A pool robot steers by sending its pump's water to one of three ports. Design the turning piece that chooses the port.

It sits in a round chamber, 29 mm high, 88 mm across at height 13 and about 87.5 mm at floor and roof. Heights count from the chamber's floor. Water rises through the floor, past a finger guard that stands up to height 6 and reaches out to 39 mm radius. One port is a sector of the roof, centred at 0° and reaching 38° to each side. It runs outward from a straight edge 16.7 mm off the axis and on past the chamber's wall, which is open there from floor to roof. The other two are in the side wall, centred at ±90° and reaching 39° to each side. Only one may be open at a time.

A fixed pivot stands on the axis, up to height 14. It tapers from 6.1 mm across at height 7 to 6 mm near its tip. From above comes a servo's 25-tooth spline, 5.9 mm across, with its end at height 26.1 and an M3 thread inside. The roof's hole for it is 14 mm wide, and the servo's 13 mm boss fills that down to height 29.9.

The servo swings 90° each way. Pressure is 4 kPa, and the water may carry fine grit. Yearly need: 40,000.

A flat disc would leave the wall's three openings unshut, and a plain sleeve the one in the roof. A cup with its open side down can shut them all: one window runs through roof and wall. It spans 42° to each side, so it uncovers a whole port, while the next begins about 9° beyond its edge.

The cup has a 2.2 mm wall and a 2.4 mm roof. It clears the chamber by 0.3 to 0.7 mm, which leaks a little but lets grit through.

With a side port open, the cup's wall shuts two openings at right angles: the other side port and the roof port's. The pressure pushes toward each with about 55 mm × 29 mm × 4 kPa = 6.4 N, together 6.4 N × √2 = 9 N. A hub running on the pivot with 0.14 mm of clearance all round takes that, so the servo's shaft is spared the side load. With a friction of 0.3, that costs about 0.008 N m.

Acetal slides well when wet and moulds finely enough for the spline socket. The M3 screw goes up through the hub's bore. The mould's halves shut off against each other in the window, so no side core is needed.

The model, in CadQuery:

```python
"""Diverter gate. The chamber's floor is at z = 195; the window's middle is on +x."""

import math
import cadquery as cq

SEAM = 0.4
THROAT = (78, 118, 195, 224)
CHAMBER_R = 46.5
DUCT_WALL = 2.5
MANIFOLD_ROOF = THROAT[3] + DUCT_WALL
WINDOW_ANGLE = 42
PIVOT_D = 6
PIVOT_Z = (202, 209)
SERVO_EARS_Z = MANIFOLD_ROOF + 10


def polar(radius, angle):
    return radius * math.cos(math.radians(angle)), radius * math.sin(math.radians(angle))


def level(z):
    return cq.Workplane("XY", origin=(0, 0, z))


def post(d, z0, z1, draft=1.0):
    """A round post of diameter d at z1 that thickens toward its root at z0."""
    root_d = d + 2 * abs(z1 - z0) * math.tan(math.radians(draft))
    return level(z0).circle(root_d / 2).extrude(z1 - z0, taper=draft)


SPLINE_END = SERVO_EARS_Z - 15.4


def spline(d):
    """A servo's 25-tooth spline."""
    points = [polar(d / 2 - 0.25 * (k % 2), 7.2 * k) for k in range(50)]
    return level(SPLINE_END).polyline(points).close().extrude(4)


GATE_R, GATE_LOW, GATE_TOP = CHAMBER_R - DUCT_WALL - 0.55, THROAT[2] + SEAM, THROAT[3] - SEAM


def gate_room():
    return level(GATE_LOW).circle(GATE_R - 2.2).extrude(GATE_TOP - 2.4 - GATE_LOW, taper=0.6)


def gate_window():
    """A sector through roof and wall. It opens one port, and the other two lie 9 degrees or more beyond its edges."""
    points = [polar(18, -WINDOW_ANGLE), polar(70, -WINDOW_ANGLE), (70, 0), polar(70, WINDOW_ANGLE), polar(18, WINDOW_ANGLE)]
    return level(GATE_TOP).polyline(points).close().extrude(GATE_LOW - 1 - GATE_TOP, taper=0.7)


top = GATE_TOP
boss_top = SPLINE_END + 3.4
pivot_bore = level(PIVOT_Z[0]).circle((PIVOT_D + 0.4) / 2).extrude(SPLINE_END - 2.5 - PIVOT_Z[0], taper=0.6)
lead_in = level(boss_top).circle(3.3).extrude(-0.7, taper=45)

result = (
    level(GATE_LOW)
    .circle(GATE_R)
    .extrude(top - GATE_LOW, taper=0.6)
    .cut(gate_room())
    .cut(gate_window())
    .union(post(10.6, top - 1, PIVOT_Z[0], 0.6))  # runs on the pivot, so that the servo only turns it
    .cut(pivot_bore)
    .union(level(top).circle(11 / 2).extrude(boss_top - top))
    .cut(spline(5.95))
    .cut(lead_in)
    .cut(level(SPLINE_END - 3).circle(3.2 / 2).extrude(3))
)
```
